Each wheel of a 25 kg field robot has a foam ring inside that carries the load. The tyre around it gives grip and keeps out mud.

- Finished diameter 200 mm. Distances below are from the wheel's mid-plane.
- Foam ring: 186 mm across, 50 mm wide, centred 2 mm inboard.
- Rim, inboard: a seat 139.4 mm across, against a flange face 31.5 mm from mid-plane.
- Rim, outboard: a spigot 138 mm across. The tyre's edge is clamped there between a ledge at 29.9 mm and a ring at 31.5 mm.
- Room: a track flange turns 37.5 mm inboard, and a swinging lever passes 39 mm outboard.
- Load: up to 135 N on one wheel, on paving, soil and steps, with sideways scrub when the robot turns.
- Yearly need: 160.

Since the foam carries the weight, the carcass can be a thin skin: about 1.9 mm of natural rubber from edge to edge. It is pressed in a mould round a loose core. The thin wall also lets it off that core, since the 138 mm opening must stretch over 186 mm, or 35 %.

The edges are flat lips of the same 1.9 mm. The outboard lip is squeezed into the 1.6 mm gap, by 16 %, which both holds and seals it. The inboard one is stretched onto its 139.4 mm seat, but only by 1.4 mm, or 1 %. In rubber of about 3 MPa that grips with some 2 N in all, while a turn can drag the tread sideways with about 100 N. The foam takes much of that, but stretch alone would let the lip creep off its seat and let in mud. So it is cemented all round to the seat and the flange face, with cyanoacrylate and a primer, since the rim is acetal. The seat alone gives the cement some 830 mm². The ground drags only at the bottom, but even if a fifth of the seat took all 100 N, that would be 0.6 MPa, where such a bond bears over 1. This cement sets in seconds, so the tyre is first drawn over the foam and settled on the primed rim, and the lip is then lifted and cemented a short length at a time. It needs no second ring, but a worn tyre has to be cut off, and the seat scraped clean for the next.

For grip on loose ground, 48 rows of blocks stand almost 5 mm proud. Rows of three and of two blocks alternate, so that the gaps of one row lie behind blocks of the next. The shoulders are rounded at 11 mm, and the tyre is 70 mm wide, which clears both neighbours.

CAD program (FreeCAD, mm):

```python
"""Tyre."""

import math

import FreeCAD as App
import Part
from FreeCAD import Vector

TYRE_R, TYRE_W, TYRE_MID, TREAD_ROWS, BEAD_R = 100, 70, 105, 24, 69
BEAD_FACE = 136.5


def figure(*points):
    """A closed face on XZ through corners (x, z), or (x, z, radius) where they are rounded."""
    corners = [Vector(p[0], 0, p[1]) for p in points]
    starts, ends, arcs = [], [], []
    for i, corner in enumerate(corners):
        if len(points[i]) < 3:
            starts.append(corner)
            ends.append(corner)
            arcs.append(None)
            continue
        radius = points[i][2]
        back = (corners[i - 1] - corner).normalize()
        ahead = (corners[(i + 1) % len(corners)] - corner).normalize()
        half_angle = back.getAngle(ahead) / 2
        setback = radius / math.tan(half_angle)
        start, end = corner + back * setback, corner + ahead * setback
        middle = corner + (back + ahead).normalize() * (radius / math.sin(half_angle) - radius)
        starts.append(start)
        ends.append(end)
        arcs.append(Part.Arc(start, middle, end).toShape())
    edges = []
    for i, arc in enumerate(arcs):
        edges.append(Part.LineSegment(ends[i - 1], starts[i]).toShape())
        if arc:
            edges.append(arc)
    return Part.Face(Part.Wire(edges))


def tyre_section(inset=0, start=BEAD_R):
    """The carcass from bead to bead; with an inset, the room inside it."""
    bead, wall = BEAD_FACE - TYRE_MID + 0.15 - inset, TYRE_W / 2 - 0.5 - inset
    half = [(start, bead), (75.5 + inset / 4, bead), (81, wall), (95 - inset, wall, 11 - inset / 2)]
    return figure(*half, *[(p[0], -p[1], *p[2:]) for p in half[::-1]])


def tread_row(spans):
    """One row of blocks across the tread, on +X."""
    half = TYRE_W / 2
    section = figure((86, -half), (TYRE_R - 0.15, -half, 11), (TYRE_R - 0.15, half, 11), (86, half))
    section.translate(Vector(0, -4.5, 0))
    row = section.extrude(Vector(0, 9, 0))
    edges = [-half - 1, *(z for span in spans for z in span), half + 1]
    for z0, z1 in zip(edges[::2], edges[1::2]):
        row = row.cut(Part.makeBox(TYRE_R + 1 - 80, 16, z1 - z0, Vector(80, -8, z0)))
    return row


hollow = True

rows = [tread_row([(-35.5, -15), (-11, 11), (15, 35.5)]), tread_row([(-26, -3), (3, 26)])]
blocks = []
for k, row in enumerate(rows):
    for i in range(TREAD_ROWS):
        angle = (k * 180 + i * 360) / TREAD_ROWS
        blocks.extend(row.rotated(Vector(0, 0, 0), Vector(0, 0, 1), angle).Solids)

# the inboard bead is cemented to the rim, the outboard one clamped
tyre = tyre_section().revolve(Vector(0, 0, 0), Vector(0, 0, 1), 360)
tyre = tyre.fuse(blocks).removeSplitter()
if hollow:
    room = tyre_section(1.9, BEAD_R - 1).revolve(Vector(0, 0, 0), Vector(0, 0, 1), 360)
    tyre = tyre.cut(room).removeSplitter()

result = tyre
Part.show(result)
```
